At one end of an underwater auger hood, a removable cover closes the chain compartment and holds the outer pins of two shafts. From the auger's axis, forward and up, the second shaft lies at (-102, 99) and must shift 1.5 mm nearer to close the chain and 5.5 mm farther to take up wear; M8 threads wait at (-135, 157), (-58, 39) and (60, 1), and a skid's M6 screws pass at (-42, 57) and (31, 49). Each pin has a 32 mm hexagon collar and an M10 screw from outside, and at a jam the chain pulls the pins together with 2.9 kN, 15 mm inside the cover; the hood's 2 mm sheets have their inner corners at (-66, -35), (-146, 49), (-165, 158), (-144, 181), (-106, 184), (54, 47), (83, -1) and (118, -16), and 20 covers are needed a year.

The chain's pull runs from pin to pin within this plate, so the posts hardly feel it. What remains is bending, because the pins stand out: to the middle of a 4 mm plate it is 2,900 × 17 = 49.3 N m at each. The pins tilt toward each other, so the plate between them carries all of it. If 60 mm of plate takes it, 4 mm gives 49,300 × 6 / (60 × 4²) = 308 MPa, over 316's 205. A 4 mm cover would stay bent after a jam. This one is therefore 6 mm thick, with the extra 2 mm on its outside, which moves the skid out by as much: 2,900 × 18 × 6 / (60 × 6²) = 145 MPa. It is laser-cut and flat.

The auger's pin has a plain 10.3 mm hole. The other pin has a slot with 9 mm of travel, 10° off vertical. The chain's line is 36° from that, so the travel gives 1.6 mm of slack and 5.7 mm of take-up.

The rim stands 4 mm outside the hood's inner line and so covers the ends of the 2 mm sheets, except at the front lip. Below, the plate's edge passes the auger's axis at 62 to 65 mm. Clearance holes take the three M8 and two M6 screws.

The part in CadQuery (millimetres):

```python
"""Chain bay cover. x points forward and y up, with the auger's axis at (1270, 111); the inner face lies on z = 0."""

import math
import cadquery as cq


def toward(angle):
    return cq.Vector(math.cos(math.radians(angle)), math.sin(math.radians(angle)))


CLEAR = {3: 3.4, 4: 4.5, 5: 5.5, 6: 6.6, 8: 9, 10: 11, 12: 13}  # ISO 273 clearance holes
SHEET = 2
CHAIN_12B = dict(pitch=19.05, roller=12.07, inside=11.68, plate=1.8, high=16.1, pin=5.72, pin_l=22.7)  # ISO 606
STUB_HOLE_D = 10.3
AUGER = cq.Vector(1270, 111)
JACK_TEETH = 13
END_LINKS = 28
END_SLOPE = 44
END_SLACK = 0.4
JACK = AUGER - toward(-END_SLOPE) * (CHAIN_12B["pitch"] * (END_LINKS - JACK_TEETH) / 2 - END_SLACK)
JACK_SLOT_ANGLE = 100
JACK_TRAVEL = (-2, 7)
HOOD_END_T = 6  # 4 would stay bent after a jam
HOOD = [cq.Vector(p) for p in ((1204, 76), (1124, 160), (1105, 269), (1126, 292), (1164, 295), (1324, 158), (1353, 110), (1388, 95))]  # the inside of the hood
SKID_SCREWS = [cq.Vector(1228, 168), cq.Vector(1301, 160)]
AUGER_D = 120
BAY_POSTS = [cq.Vector(1135, 268), cq.Vector(1212, 150), cq.Vector(1330, 112)]


def left_of(way):
    return cq.Vector(-way.y, way.x).normalized()


def crossing(p, u, q, v):
    """Where the line through p along u meets the line through q along v."""
    return p + u * ((q - p).cross(v).z / u.cross(v).z)


def beside(points, gap):
    """The line that runs at that gap to the left of a bent line."""
    ways = [b - a for a, b in zip(points, points[1:])]
    corners = [crossing(p + left_of(u) * gap, u, p + left_of(v) * gap, v) for p, u, v in zip(points[1:], ways, ways[1:])]
    return [points[0] + left_of(ways[0]) * gap, *corners, points[-1] + left_of(ways[-1]) * gap]


JACK_SLOT = JACK + toward(JACK_SLOT_ANGLE) * (sum(JACK_TRAVEL) / 2)  # the slot's middle
JACK_SLOT_L = JACK_TRAVEL[1] - JACK_TRAVEL[0] + STUB_HOLE_D

rim = beside(HOOD, 2 * SHEET)
below = [AUGER + toward(angle) * (AUGER_D / 2 + 6) for angle in (-55, -95)]
split_y = (max(p.y for p in below) + min(p.y for p in rim[:-1])) / 2  # between the rim's corners and those below the auger

end = (
    cq.Workplane("XY")
    .polyline([(p.x, p.y) for p in [*rim[:-1], *below]])
    .close()
    .extrude(HOOD_END_T)
)
end = end.edges("|Z").filter(lambda e: e.Center().y > split_y).fillet(4)
end = end.edges("|Z").filter(lambda e: e.Center().y < split_y).fillet(30)

result = (
    end.faces(">Z")
    .workplane(origin=(0, 0, HOOD_END_T))
    .pushPoints([(AUGER.x, AUGER.y)])
    .hole(STUB_HOLE_D)
    .pushPoints([(JACK_SLOT.x, JACK_SLOT.y)])
    .slot2D(JACK_SLOT_L, STUB_HOLE_D, JACK_SLOT_ANGLE)
    .cutThruAll()
    .pushPoints([(p.x, p.y) for p in SKID_SCREWS])
    .hole(CLEAR[6])
    .pushPoints([(p.x, p.y) for p in BAY_POSTS])
    .hole(CLEAR[8])
)
```
